Please design the sounding body of a table hand bell, 5,000 a year. Heights are from the flat foot of the handle, which is 18 mm across and sits on top.

An 8 mm spigot comes up through your part on the axis into the handle. A disc spring, 16 mm across, presses up round it with 410 N, its top 4 mm below the datum. Under it sits a 12 mm collar.

The clapper turns about a point 13.25 mm down. Its 14.5 mm ball is centred 36.5 mm from there, so it hangs to 57 mm down; it can lift 6 mm. The bell must stand level on its rim, and the ball should strike near the rim on a smooth face, equally all round.

It has to be heard at 10 m indoors, stay bright under a damp cloth, weigh at most 240 g and fit a 90 mm square box.

The ball hangs to 57 mm and lifts 6, so the rim must lie at least 51 mm down. I make the bell 52 mm high, with a 75 mm mouth.

It is sand cast in brass, then turned outside and in the mouth, buffed and nickel plated. A wall of about 2.5 to 3.5 mm keeps it near 215 g. The turned cone inside runs from 35 mm radius at the rim to 25.1 mm at 15 mm up; the ball meets it about 12.5 mm up, where the wall can flex. Above it the hollow stays as cast, with at least 4 degrees of draft and a rounded turn into the crown.

The crown is spot-faced to 17 mm, which leaves 4 mm of brass and a square seat for the spring. Its 8.1 mm hole fits the spigot closely. The raised seat on top is 24 mm across, so the handle's foot lies wholly on it. The rim is 2.5 mm wide with 0.4 mm rounded edges. The rings outside are shallow enough to turn.

CAD program (OpenSCAD, mm):

```openscad
// Bell. The origin is the middle of the rim, with z up; the handle's foot, the brief's datum, is at z = 52.

$fn = 192;
ARC_STEPS = 16;
eps = 0.01;

MOUTH_D = 75;
BELL_H = 52;
RIM_W = 2.5;
RIM_EDGE = 0.4;
LIP_H = 2.5;
FLARE_RINGS = [[33, 7.5], [29.5, 13], [27.2, 16.8]];  // where each ring ends
RING_RISE = 0.4;
WAIST_FOOT = [26.2, 17.5];
WAIST_R = 38;
LOWER_BEAD = [[20.1, 35], [19.8, 37.2]];
UPPER_BEAD = [[19.5, 39.2], [19, 41.2]];
BEAD_RISE = 0.55;
DOME_R = 16;
SEAT_D = 24;
SEAT_H = 3;
SEAT_EDGE = 0.8;
// the bright turned cone in the mouth, which the ball strikes
BAND_R = 25.1;
BAND_H = 15;
BAND_STEP = 0.5;
// the wall as cast
THROAT = [17, 37];
THROAT_R = 45;
CROWN_Z = 45.5;  // underside of the crown
CROWN_FLAT_D = 16;
SPOT_D = 17;  // seat of the spring washer
SPOT_DEPTH = 2.5;
CROWN_HOLE_D = 8.1;  // on the hanger's spigot

// Arcs run from a to b and leave out a itself.
// A positive sag or radius bulges to the left of the way from a to b.
function sagitta_arc(a, b, sag) =
    let (
        chord = norm(b - a),
        along = (b - a) / chord,
        left = [-along.y, along.x],
        half = 2 * atan(2 * sag / chord),
        r = chord / 2 / sin(half)
    )
    [for (i = [1:ARC_STEPS])
        let (t = half * (2 * i / ARC_STEPS - 1))
        (a + b) / 2 + r * (cos(t) - cos(half)) * left + r * sin(t) * along];

function radius_arc(a, b, r) =
    sagitta_arc(a, b, sign(r) * (abs(r) - sqrt(r * r - pow(norm(b - a) / 2, 2))));

function heading(v) = atan2(v.y, v.x);

module bell_outside() {
    mouth_r = MOUTH_D / 2;
    seat_r = SEAT_D / 2;
    rim = [mouth_r - RIM_EDGE, 0];
    flare = concat([[mouth_r, LIP_H]], FLARE_RINGS);
    seat_top = [seat_r, BELL_H - SEAT_EDGE];

    polygon([
        [0, 0],
        rim,
        each radius_arc(rim, [mouth_r, RIM_EDGE], -RIM_EDGE),
        flare[0],
        for (i = [1:len(flare) - 1])
            each sagitta_arc(flare[i - 1], flare[i], -RING_RISE),
        WAIST_FOOT,
        each radius_arc(WAIST_FOOT, LOWER_BEAD[0], WAIST_R),
        each sagitta_arc(LOWER_BEAD[0], LOWER_BEAD[1], -BEAD_RISE),
        UPPER_BEAD[0],
        each sagitta_arc(UPPER_BEAD[0], UPPER_BEAD[1], -BEAD_RISE),
        each radius_arc(UPPER_BEAD[1], [seat_r, BELL_H - SEAT_H], -DOME_R),
        seat_top,
        each radius_arc(seat_top, [seat_r - SEAT_EDGE, BELL_H], -SEAT_EDGE),
        [0, BELL_H]
    ]);
}

module bell_hollow() {
    // the rim's inner edge is rounded between its flat and the band
    inner_r = MOUTH_D / 2 - RIM_W;
    slope = atan2(BAND_H, inner_r - BAND_R);
    setback = RIM_EDGE * tan(slope / 2);
    rim = [inner_r + setback, 0];
    band_foot = [inner_r - setback * cos(slope), setback * sin(slope)];

    // the crown's arc leaves the throat at a tangent
    throat_foot = [BAND_R - BAND_STEP, BAND_H];
    crown = [CROWN_FLAT_D / 2, CROWN_Z];
    throat_end = heading(THROAT - throat_foot)
        - asin(norm(THROAT - throat_foot) / 2 / THROAT_R);
    half_turn = heading(crown - THROAT) - throat_end;
    crown_sag = norm(crown - THROAT) / 2 * tan(half_turn / 2);

    polygon([
        [0, -eps],
        [rim.x, -eps],
        rim,
        each radius_arc(rim, band_foot, RIM_EDGE),
        [BAND_R, BAND_H],
        throat_foot,
        each radius_arc(throat_foot, THROAT, THROAT_R),
        each sagitta_arc(THROAT, crown, -crown_sag),
        [0, CROWN_Z]
    ]);
}

module bell() {
    rotate_extrude()
        difference() {
            bell_outside();
            bell_hollow();
        }
}

difference() {
    bell();

    // the spot face is cut from the mouth up, so it also clears the corner of the crown
    cylinder(d = SPOT_D, h = CROWN_Z + SPOT_DEPTH);
    cylinder(d = CROWN_HOLE_D, h = BELL_H + 1);
}
```
